A deck lift is worked by a cross shaft, and two of these turn it.

- Shaft: 25 mm, with a key 8 x 7 x 20 whose top stands 15.5 mm from the shaft's axis.
- Link pin: 60 mm from the shaft's axis, straight opposite the key. Its pressed root is 10 mm in diameter and 16 mm long.
- The link runs 1 mm outside the outer face, which lies 58 mm from the robot's middle. Inward there are 26 mm of room, measured from that face.
- Motion: 30 degrees to each side of hanging straight down, a few hundred times a day.
- Load at the pin: 1.6 kN when lifting, 4.5 kN if the drive runs against a hard stop.
- It must not creep along the shaft.
- Dry, indoors. 400 a year.

The key decides the thickness. Against the hard stop the lever passes 4.5 kN x 60 mm = 270 Nm, so the key pushes with 270 / 0.0137 = 19.7 kN. It touches the hub over about 3.7 mm of height. On 20 mm of length that is about 270 MPa, under the yield of S355; a 16 mm plate would see about 335 MPa and keep little in hand. At 20 mm the plate also grips the pin's whole root.

The outline is simply two rounds and their tangents: 24 mm radius at the shaft, 13 mm at the pin. Bending across the bore is only about 41 MPa, so nothing needs to be wider. Above the keyway 8 mm of steel remain, which take an M6 set screw that presses on the key and stops the creep.

Such a flat shape is cheapest laser-cut. Both bores are then finished in one jig, which fixes the 60 mm between them, and the keyway is broached. Zinc plating protects the edges.

The part in build123d (millimetres):

```python
"""Lever."""

import math
from build123d import *

ASTERN = (0, 1, 0)
HIGH = (Align.CENTER, Align.CENTER, Align.MAX)


def sin(angle):
    return math.sin(math.radians(angle))


def cos(angle):
    return math.cos(math.radians(angle))


SHAFT_D = 25
LEVER_R = 60
CRANK_T = 20
EYE_R = 13
LEVER_HUB_R = 24
PIN_ROOT_D = 10


def at(point, axis, across=None):
    return Location(Plane(point, x_dir=across, z_dir=axis))


def drilled(d, depth):
    Cylinder(d / 2, depth, align=HIGH, mode=Mode.SUBTRACT)


def holes(points, d):
    with Locations(*points):
        Circle(d / 2, mode=Mode.SUBTRACT)


def keyed_bore(d, width, reach):
    """A bore with a DIN 6885 keyway toward +x."""
    Circle(d / 2, mode=Mode.SUBTRACT)
    Rectangle(reach, width, align=(Align.MIN, Align.CENTER), mode=Mode.SUBTRACT)


def belt(a, ra, b, rb):
    """The outline round two circles, inside the sketch that is open."""
    way = math.degrees(math.atan2(b[1] - a[1], b[0] - a[0]))
    spread = math.degrees(math.acos((ra - rb) / math.dist(a, b)))
    touch = lambda centre, r, k: (centre[0] + r * cos(way + k * spread), centre[1] + r * sin(way + k * spread))
    Polygon(touch(a, ra, -1), touch(b, rb, -1), touch(b, rb, 1), touch(a, ra, 1), align=None)
    for centre, r in ((a, ra), (b, rb)):
        with Locations(centre):
            Circle(r)


SHAFT_KEY = 8
HUB_KEYWAY = 15.8

with BuildPart() as lever:
    with BuildSketch():
        belt((0, 0), LEVER_HUB_R, (0, -LEVER_R), EYE_R)
        with Locations(Location((0, 0), 90)):
            keyed_bore(SHAFT_D, SHAFT_KEY, HUB_KEYWAY)
        holes([(0, -LEVER_R)], PIN_ROOT_D)
    extrude(amount=CRANK_T)
    with Locations(at((0, LEVER_HUB_R, CRANK_T / 2), ASTERN)):
        drilled(6, LEVER_HUB_R - SHAFT_D / 2)  # set screw on the key

result = lever.part
```
